300 servomotors a year need a pinion for the forearm drive of a welding robot. Measured from the motor's mounting face, its Ø14 shaft is 30 mm long, with a 5 mm key standing 2 mm proud from 7 to 27 mm, and a pilot on the motor takes up the first 3 mm. The mating gear has 60 teeth of module 1, a 20° pressure angle and a hardened face from 14 to 26.5 mm; its axis is 50 mm away and it turns at two thirds of the motor's speed. The room around the pinion is Ø50 and 32 mm deep. The motor gives 1.3 N·m rated and three times that at its peak, at up to 4,125 rpm and with constant reversals, in grease. The pinion must not creep along the shaft.

With 60 teeth opposite and 50 mm between the axes, the pinion has 40 teeth and a tip diameter of 42 mm, 4 mm clear of the room's wall.

The toothed part is 14 mm wide and lies from 13.5 to 27.5 mm off the motor's face. It overlaps the gear by 0.5 and 1 mm, so small errors in height don't shorten the contact.

At the motor's peak the teeth carry 3.9 N·m / 20 mm = 195 N. That is little for module 1, but they reverse all day against a hardened gear. So the pinion is 16MnCr5, hobbed and case-hardened, with a ground bore.

A keyway 5 mm wide carries the torque. Toward the motor, a Ø26 hub 8 mm long holds an M4 set screw, which presses on the key and stops the pinion from creeping. The hub ends 2.5 mm short of the motor's pilot.

CAD program (build123d, mm):

```python
"""Roll pinion. z = 0 is the end of the teeth away from the motor, 27.5 mm off the motor's face; +z points toward the motor."""

from dataclasses import dataclass
from math import acos, cos, degrees, pi, radians, sin, tan
from build123d import *

PITCH = {3: 0.5, 4: 0.7, 5: 0.8, 6: 1, 8: 1.25, 10: 1.5, 12: 1.75, 14: 2, 25: 1.5, 32: 1.5}
DRILL_POINT = 140
WAY = {"+X": (1, 0, 0), "-X": (-1, 0, 0), "+Y": (0, 1, 0), "-Y": (0, -1, 0), "+Z": (0, 0, 1), "-Z": (0, 0, -1)}


def polar(r, angle, at=(0, 0)):
    return at[0] + r * cos(radians(angle)), at[1] + r * sin(radians(angle))


def ring(pcd, count, start=0, at=(0, 0)):
    return [polar(pcd / 2, start + 360 * k / count, at) for k in range(count)]


def both(size):
    return -size, size


def point(axis, level, spot):
    """The point at a level along an axis; spot gives the other two coordinates in the order x, y, z."""
    return {"X": (level, *spot), "Y": (spot[0], level, spot[1]), "Z": (*spot, level)}[axis[-1]]


@dataclass
class Holes:
    """A pattern of like holes in the face that looks toward side. kind: drill, tap, ream, or bore (flat floor)."""

    kind: str
    side: str
    level: float
    spots: list
    d: float
    depth: float
    through: bool = False
    sunk: tuple = None  # counterbore: diameter, depth
    back: tuple = None  # spot face at the far end: diameter, depth
    lead: float = 0  # lead-in chamfer
    fine: float = 0  # the pitch, if it isn't the coarse one
    tilt: float = 0  # slanted holes: side, level and spots hold for the piece turned so far about its y

    @property
    def pitch(self):
        return (self.fine or PITCH[self.d]) if self.kind == "tap" else 0

    @property
    def mouth(self):
        return self.sunk[0] if self.sunk else self.d

    def places(self, lift=0):
        seat = lift - (self.sunk[1] if self.sunk else 0)
        return [Rot(0, -self.tilt, 0) * Plane(point(self.side, self.level, s), z_dir=WAY[self.side]).offset(seat).location for s in self.spots]

    def drilled(self):
        """The drill's diameter, and the depth that its full diameter reaches."""
        d, more = {"tap": (self.d - self.pitch + 0.01, 3 * self.pitch), "ream": (self.d - (0.1 if self.d < 5 else 0.2 if self.d < 13 else 0.5), 1)}.get(self.kind, (self.d, 0))
        return round(d, 1) if more else d, self.depth + (0 if self.through else more)


@dataclass(frozen=True)
class Servo:
    """An AC servomotor with brake and encoder. Its face lies at z = 0 and its shaft points to -z."""

    name: str
    square: float
    pcd: float
    screw: int
    pilot: float
    pilot_height: float
    shaft: float
    shaft_length: float
    key: float
    flange: float
    stator: float
    brake: float
    encoder: float
    grams: float

    @property
    def small(self):
        return self.square < 60

    def spots(self, at=(0, 0)):
        return ring(self.pcd, 2 if self.small else 4, -45, at)

    def sockets(self):
        """The mouths of the power socket and the encoder socket."""
        if self.small:
            return (0, -self.square / 2 - 4.5, 44), (0, -self.square / 2 - 3.5, 61)
        return (self.square / 2 + 8, -self.square / 10, self.stator - 14), (self.square / 2 + 6, self.square / 6, self.stator + self.brake + self.encoder / 2)


SERVO_60 = Servo("AC servomotor 60 frame 220 V 400 W 1.3 Nm, 24 V brake, 17-bit absolute encoder, oil seal", 60, 70, 5, 50, 3, 14, 30, 5, 8, 110, 48, 31, 1900)
GEAR_MODULE = 1
PINION_TEETH = 40
BACKLASH = 0.06
PINION_WIDTH = 14
PINION_HUB = 8
PINION_HUB_R = 13
PINION_R = GEAR_MODULE * (PINION_TEETH / 2 + 1)
PINION_OUT = [(PINION_R, 0, -0.3), (PINION_R, PINION_WIDTH, -0.3), (PINION_HUB_R, PINION_WIDTH, 0.8), (PINION_HUB_R, PINION_WIDTH + PINION_HUB, -0.5)]
PINION_IN = [(SERVO_60.shaft / 2, 0, -0.5), (SERVO_60.shaft / 2, PINION_WIDTH + PINION_HUB, -0.5)]
KEY_RISE = 2
KEYWAY_TOP = SERVO_60.shaft / 2 + KEY_RISE + 0.3  # DIN 6885
PINION_TAP = Holes("tap", "+X", PINION_HUB_R, [(0, PINION_WIDTH + PINION_HUB / 2)], 4, 5, True)


def figure(corners):
    """A polygon. A third number rounds that corner, or chamfers it if negative."""
    with BuildSketch() as sketch:
        Polygon(*[c[:2] for c in corners], align=None)
        for u, v, size in (c for c in corners if len(c) == 3):
            corner = sketch.vertices().sort_by_distance((u, v, 0))[0]
            if size > 0:
                fillet(corner, size)
            else:
                chamfer(corner, -size)
    return sketch.sketch


def turned(corners, on=Plane.XY, mode=Mode.ADD):
    """Revolves a half section of (radius, height) about a plane's normal."""
    revolve(Plane(on.origin, on.x_dir, -on.y_dir) * figure(corners), Axis(on.origin, on.z_dir), mode=mode)


def cut(*patterns):
    """Cuts patterns of holes, each with its lead-in, counterbore, drill point and spot face."""
    tools = []
    for holes in patterns:
        r, (core, deep) = holes.d / 2, holes.drilled()
        mouth = holes.mouth / 2
        wall = [(mouth + holes.lead, 0), (mouth, -holes.lead)] if holes.lead else [(mouth, 0)]
        if holes.sunk:
            wall += [(mouth, -holes.sunk[1]), (r, -holes.sunk[1])]
        wall.append((r, -holes.depth))
        if holes.back:
            wall += [(holes.back[0] / 2, -deep), (holes.back[0] / 2, -deep - holes.back[1])]
        elif core < holes.d and not holes.through:
            wall += [(core / 2, -holes.depth), (core / 2, -deep)]
        tip = 0 if holes.through or holes.kind == "bore" else core / 2 / tan(radians(DRILL_POINT / 2))
        with BuildPart(mode=Mode.PRIVATE) as tool:
            turned([(0, 0), *wall, (0, wall[-1][1] - tip)])
        tools += [place * tool.part for place in holes.places(holes.sunk[1] if holes.sunk else 0)]
    add(tools, mode=Mode.SUBTRACT)


def involute(teeth, module, backlash):
    """One flank of a 20 degree tooth, as (radius, angle from the tooth's middle), from root to tip."""
    pitch_r = module * teeth / 2
    base_r, root_r = pitch_r * cos(radians(20)), pitch_r - 1.25 * module
    unwound = lambda r: tan(a := acos(min(base_r / r, 1))) - a
    half = (pi * module / 2 - backlash) / (2 * pitch_r) + unwound(pitch_r)
    return [(r, degrees(half - unwound(r))) for r in (root_r + 2.35 * module * k / 4 for k in range(5))]


def toothed(teeth, flank):
    """The outline of a gear, with a tooth on +x."""
    up, down = ([polar(r, side * a) for r, a in flank] for side in both(1))
    with BuildLine(mode=Mode.PRIVATE) as tooth:
        Spline(up)
        Line(up[-1], down[-1])
        Spline(down[::-1])
        Line(down[0], polar(flank[0][0], 360 / teeth - flank[0][1]))
    with BuildSketch() as sketch:
        make_face([edge.rotate(Axis.Z, 360 * k / teeth) for k in range(teeth) for edge in tooth.edges()])
    return sketch.sketch


def at(places, piece):
    return [place * piece for place in places]


with BuildPart() as pinion:
    turned(PINION_OUT + PINION_IN[::-1])
    extrude(toothed(PINION_TEETH, involute(PINION_TEETH, GEAR_MODULE, BACKLASH)), PINION_WIDTH + PINION_HUB, mode=Mode.INTERSECT)
    Box(KEYWAY_TOP, SERVO_60.key, PINION_WIDTH + PINION_HUB, align=(Align.MIN, Align.CENTER, Align.MIN), mode=Mode.SUBTRACT)
    cut(PINION_TAP)

result = pinion.part
```
